Each motor of a 65 g indoor quadcopter sits in a seat that is open below. This part closes the seat, keeps the motor from dropping out and carries a soft foot.

Datum: motor axis; heights z above the floor.
- Seat's spigot: 8.5 mm across at its tip, z 13, and 8.6 at its shoulder, z 16.5. Two nibs, 18° wide and 0.25 proud, stand at ±120° from the lead side. Their crests end at z 13.95; their backs slope at 45° up to z 14.3.
- Motor: 7 mm can, lower end at z 6.1; its length varies slightly.
- Two 0.65 mm leads leave that end and rise at 0°, reaching radius 5.4 at the shoulder.
- Foot: 3.2 mm stem; its shoulder sits at z 2.3 and its barb at z 4.4.

One leg may take a whole landing. The motor needs air. A firm pull by hand must free the leg. We need 800,000 a year.

The leg must snap on, hold on and still pull off, so I want a material that flexes without cracking: polypropylene, injection moulded.

It is a cup with walls of about 0.8 mm. Its bore is 0.04 mm a side under the spigot, which stops rattle, and opens at the mouth as a lead-in. Two side slots run from z 5 to z 14.3. They air the motor, and the closed rim above them catches the nibs, which also stop the leg turning. One wall of each slot lies along the slide's travel, so that a straight slide can form it.

Three ledges end at z 5.8, 0.3 mm under the can: a long motor still fits, and a loose one cannot fall. A hood on the lead side has a way 1.5 mm wide for two leads side by side, 1.3 mm. The floor, with its collar, is 2.1 mm thick round a 3.2 mm hole that holds the foot's stem.

The model, in build123d:

```python
"""Leg."""

import math
from build123d import *

DRAFT = math.tan(math.radians(0.7))
LEAD_SPOKE_W = 3.0
LEAD_WAY_W = 1.5
MOTOR_D = 7
MOTOR_L = 16.5
MOTOR_TOP_Z = 22.6
POD_R = 5.05
SPIGOT_R = 4.3
SPIGOT_Z = 13
NIB_Z = 14.3
LEG_TOP_Z, LEG_Z, LEG_FLOOR_Z, LEG_SLOT_Z, HOOD_Z, HOOD_R = 16.5, 3.6, 4.4, 5, 8, 6.5
LEG_SLOT_W, LEG_SLOT_ANGLE, LEG_SLOT_X = 1.8, 120, -1.35
LEDGE_GAP = 0.3  # under the motor, for the scatter of its length
FOOT_Z = 2.3
FOOT_CUP_D = 4.7
FOOT_STEM_D = 3.2
PRESS = 0.04
SIDES = (-1, 1)


def block(x0, x1, y0, y1, root, tip, draft=DRAFT):
    """A rib or pocket along z: these sizes at the tip, and drafted toward the root."""
    (x0, x1), (y0, y1), grow = sorted((x0, x1)), sorted((y0, y1)), abs(tip - root) * draft
    outline = lambda z, g: Wire.make_polygon([(x0 - g, y0 - g, z), (x1 + g, y0 - g, z), (x1 + g, y1 + g, z), (x0 - g, y1 + g, z)])
    return Solid.make_loft([outline(root, grow), outline(tip, 0)], ruled=True)


def across(points, half_width):
    """A side profile (x, z), extruded to both sides of y = 0."""
    return Solid.extrude(Face(Wire.make_polygon([(x, -half_width, z) for x, z in points])), (0, 2 * half_width, 0))


def turned(points, angle=360):
    """A half section (r, z), revolved about z."""
    return Solid.revolve(Face(Wire.make_polygon([(r, 0, z) for r, z in points])), angle, Axis.Z)


def spigot(less=0.0):
    """The outline (r, z) of the pod's lower end, from its tip to its shoulder."""
    return [(SPIGOT_R - less - (LEG_TOP_Z - SPIGOT_Z) * DRAFT, SPIGOT_Z), (SPIGOT_R - less, LEG_TOP_Z)]


def leg_bore():
    """The room for the spigot and the motor, and the way for the motor's leads along +x."""
    mouth = SPIGOT_R + 0.25
    room = turned([(0, LEG_FLOOR_Z), (MOTOR_D / 2 + 0.5, LEG_FLOOR_Z), *spigot(PRESS)[:-1], (SPIGOT_R - PRESS, LEG_TOP_Z - 0.3), (mouth, LEG_TOP_Z), (mouth, LEG_TOP_Z + 1), (0, LEG_TOP_Z + 1)])
    way = across([(3, LEG_FLOOR_Z + 0.2), (POD_R - 0.85, LEG_FLOOR_Z + 0.2), (POD_R - 0.8, HOOD_Z), (HOOD_R - 0.85, HOOD_Z + 2), (HOOD_R - 0.7, LEG_TOP_Z + 1), (3, LEG_TOP_Z + 1)], LEAD_WAY_W / 2)
    return [room, way]


def leg_slots(reach=POD_R + 1):
    """They air the motor, and end under a closed rim that the spigot's nibs catch. One wall of each lies along y for its slide"""
    radial = [(Rot(0, 0, LEG_SLOT_ANGLE) * Pos(r, LEG_SLOT_W / 2)).position for r in (reach, 3)]
    corners = [(LEG_SLOT_X, radial[1].Y), (LEG_SLOT_X, reach), *[(p.X, p.Y) for p in radial]]
    return [Solid.extrude(Face(Wire.make_polygon([(x, side * y, LEG_SLOT_Z) for x, y in corners])), (0, 0, NIB_Z - LEG_SLOT_Z)) for side in SIDES]


with BuildPart() as leg:
    with BuildSketch(Plane.XZ) as section:
        stem, cup = FOOT_STEM_D / 2, FOOT_CUP_D / 2
        Polygon((stem, FOOT_Z + 0.3), (stem + 0.2, FOOT_Z), (cup, FOOT_Z), (cup + 0.02, LEG_Z), (POD_R - 0.25, LEG_Z), (POD_R, LEG_TOP_Z), (stem, LEG_TOP_Z), align=None)
        fillet(section.vertices().sort_by(Axis.X)[-2], 0.8)
    revolve(axis=Axis.Z)
    with BuildPart():
        add(block(3, HOOD_R - 0.1, -LEAD_SPOKE_W / 2 + 0.05, LEAD_SPOKE_W / 2 - 0.05, LEG_TOP_Z, HOOD_Z - 2))
        add(across([(3, HOOD_Z - 3.6), (HOOD_R + 1, HOOD_Z + 2.6), (HOOD_R + 1, HOOD_Z - 3.6)], 3), mode=Mode.SUBTRACT)
    add(leg_bore() + leg_slots(), mode=Mode.SUBTRACT)
    # three ledges under the motor's end cap
    with PolarLocations(0, 3, start_angle=60):
        add(block(MOTOR_D / 2 - 1, MOTOR_D / 2 + 0.8, -0.35, 0.35, LEG_FLOOR_Z - 0.2, MOTOR_TOP_Z - MOTOR_L - LEDGE_GAP))

result = leg.part
```
